Close one end of a round vacuum chamber and hold the tube that carries a long transfer arm. The datum is the chamber's end plane.

The chamber's end has a 104.5 mm bore down to a ledge 8 mm below the datum; inside the ledge the bore is 102 mm. The arm's tube, 38.1 mm outside and 34.8 mm inside, is on the same axis and reaches 5 mm below the datum. A 30 mm rod slides through it, so the two must be concentric.

The arm and a hand on it bend the joint with 108 Nm. Outside air adds 1 bar. The inner face sees 1e-8 mbar and the whole bakes at 150 °C. Make 60 a year.

Bending by the arm decides the thickness. At 8 mm I estimate 75 MPa, to be tested, against 102 allowed for 304L; at 6 mm it would be about 133. Eight also brings the outer face flush with the chamber's end.

The blank is laser-cut from rolled plate. Its grain lies along the wall, whereas a slice of bar has grain running through, a possible leak path. The blank is thicker than the part, to give the chuck a grip, and the spare is faced off at the end.

The 104.3 mm rim and the 38.3 mm socket are turned in one chucking, which keeps the arm's tube on the chamber's axis. The socket is 5 mm deep and leaves a 3 mm lip for the tube to stand on, bored 34.8 mm to match it. A 0.8 mm bevel at the mouth leads the tube in and gives room for weld metal outside. The rim's edges are broken by 0.2 mm to clear the corner of the ledge.

The part in build123d (millimetres):

```python
"""End plate. Its outer face on z = 0; it lies on the step of the body's seat, flush with the body's end."""

from collections import namedtuple
from build123d import *

Tube = namedtuple("Tube", "od bore")
SMALL_TUBE = Tube(38.1, 34.8)  # 1.5 x 0.065 inch
PLATE_SEAT = 104.5  # bored in the chamber's end
FIT = 0.2  # play on the diameter in the sockets and the plate's seat
BEVEL = 0.8  # at a socket's mouth: it leads the tube in, and takes the axial port's stitch welds
PLATE_THICK, PLATE_LIP = 8, 3  # the plate, and the step under the axial tube: both carry the transfer arm
PLATE_BREAK = 0.2  # its edges clear the corner of the seat

r, bore, seat, step = (PLATE_SEAT - FIT) / 2, SMALL_TUBE.bore / 2, (SMALL_TUBE.od + FIT) / 2, PLATE_LIP - PLATE_THICK
with BuildPart() as plate:
    with BuildSketch(Plane.XZ) as section:  # flat face and socket
        Polygon((seat + BEVEL, 0), (seat, -BEVEL), (seat, step), (bore, step), (bore, -PLATE_THICK),
                (r, -PLATE_THICK), (r, 0), align=None)
        chamfer(section.vertices().group_by(Axis.X)[-1], PLATE_BREAK)
    revolve(axis=Axis.Z)

result = plate.part
```
